A cart's rear wheel turns on a fixed stub axle held at one end. All positions are from the outer face of the leg that holds it. The leg is 86 mm thick with a 70 mm bore. Outward come a seal ring 17 mm long, then two tapered roller bearings with 65 mm bores, from 17 to 44 and from 84 to 111. Next are a tab washer, 1.5 mm thick with a tab 8 wide that reaches 2.5 inward, and an M60 x 2 bearing nut 11 mm thick. The wheel's cap closes the space at 129.5. The wheel loads the axle with up to 50 kN, 75 mm out, and with up to 25 kN sideways at the floor, 175 mm below. The axle must not turn or creep in the leg. Order quantity is 120 a year.

Bending is greatest where the seat ends, 3 mm inside the leg. There 50 kN x 78 mm makes 3.9 kN m and the side force 4.4. On a 65 mm shaft that is 307 MPa, which calls for alloy steel 42CrMo4, turned from bar.

In a sharp corner at that step a fatigue crack could start and break the axle, so the corner has a 2 mm radius. The step is 2.55 mm high, which leaves room for a chamfer of 0.5 mm on the seat's edge. The radius ends 1 mm inside the leg, clear of the seal ring. The stress in the radius is about twice the 307 MPa, just under the 650 MPa at which bar of this size yields, so the bar must be bought quenched and tempered.

The seat in the leg is ground to 70.08 mm, so it sits 0.08 tight and neither turns nor creeps. A head of 90 x 7 mm stops against the leg's inner face and takes the pull of the nut.

Past the seat the shaft drops to 65 mm, so the bearings slide over it without touching the press seat. One ground diameter serves both bearings. A 4 mm relief lets the M60 thread finish cleanly, and a slot 9 mm wide, open at the end, takes the washer's tab. The tip ends at 125 mm, 1.5 past the nut and 4.5 short of the cap.

The model, in OpenSCAD:

```openscad
// Spindle. A rear wheel's stub axle, turned from quenched and tempered bar.

$fn = 180;

TAB_SLOT = [9, 28];
SPINDLE_TAB_WASHER = [86, 2.5];
FORK_T = 86;
SPINDLE_SEAT_D = 70;
SPINDLE_D = 65;
SPINDLE_THREAD_D = 60;
SPINDLE_HEAD = [90, 7];
SPINDLE_PRESS = 0.08;
NUT_T = 111;
SPINDLE_L = NUT_T + 14;

SPINDLE_THREAD = [NUT_T - 1, SPINDLE_L];
SPINDLE_CORNER = [SPINDLE_D / 2 - 0.01, -3];
SPINDLE_CORNER_R = 2;  // the radius ends inside the leg, clear of the seal ring

head_r = SPINDLE_HEAD[0] / 2;
head_z = -FORK_T - SPINDLE_HEAD[1];
seat_r = (SPINDLE_SEAT_D + SPINDLE_PRESS) / 2;
thread_r = SPINDLE_THREAD_D / 2;
relief_r = thread_r - 1.5;
relief_z = SPINDLE_THREAD[0] - 4;

// The (radius, z) profile, ready to revolve about Z.
SPINDLE_PROFILE = concat(
    [
        // head
        [0, head_z],
        [head_r - 1, head_z], [head_r, head_z + 1],
        [head_r, -FORK_T - 0.5], [head_r - 0.5, -FORK_T],
        // seat
        [seat_r, -FORK_T],
        [seat_r, SPINDLE_CORNER[1] - 0.5], [seat_r - 0.5, SPINDLE_CORNER[1]]
    ],
    // fillet between the seat's end and the journal
    [for (a = [270 : -7.5 : 180])
        SPINDLE_CORNER + SPINDLE_CORNER_R * [1 + cos(a), 1 + sin(a)]],
    [
        // journal
        [SPINDLE_CORNER[0], relief_z - 1], [SPINDLE_CORNER[0] - 1, relief_z],
        // thread relief
        [relief_r, relief_z], [relief_r, SPINDLE_THREAD[0]],
        // thread
        [thread_r, SPINDLE_THREAD[0]],
        [thread_r, SPINDLE_L - 1.5], [thread_r - 1.5, SPINDLE_L],
        [0, SPINDLE_L]
    ]
);

// The room that a keyway takes out of a shaft along Z, on its +x side.
module keyway(width, length, floor, depth, middle) {
    hull()
        for (side = [-1, 1])
            translate([floor, 0, middle + side * (length - width) / 2])
                rotate([0, 90, 0])
                    cylinder(d = width, h = 2 * depth);
}

difference() {
    rotate_extrude()
        polygon(SPINDLE_PROFILE);
    keyway(
        width = TAB_SLOT[0],
        length = TAB_SLOT[1],
        floor = thread_r - SPINDLE_TAB_WASHER[1] - 0.5,
        depth = SPINDLE_TAB_WASHER[1] + 0.5,
        middle = NUT_T - 4.5 + TAB_SLOT[1] / 2
    );
}
```
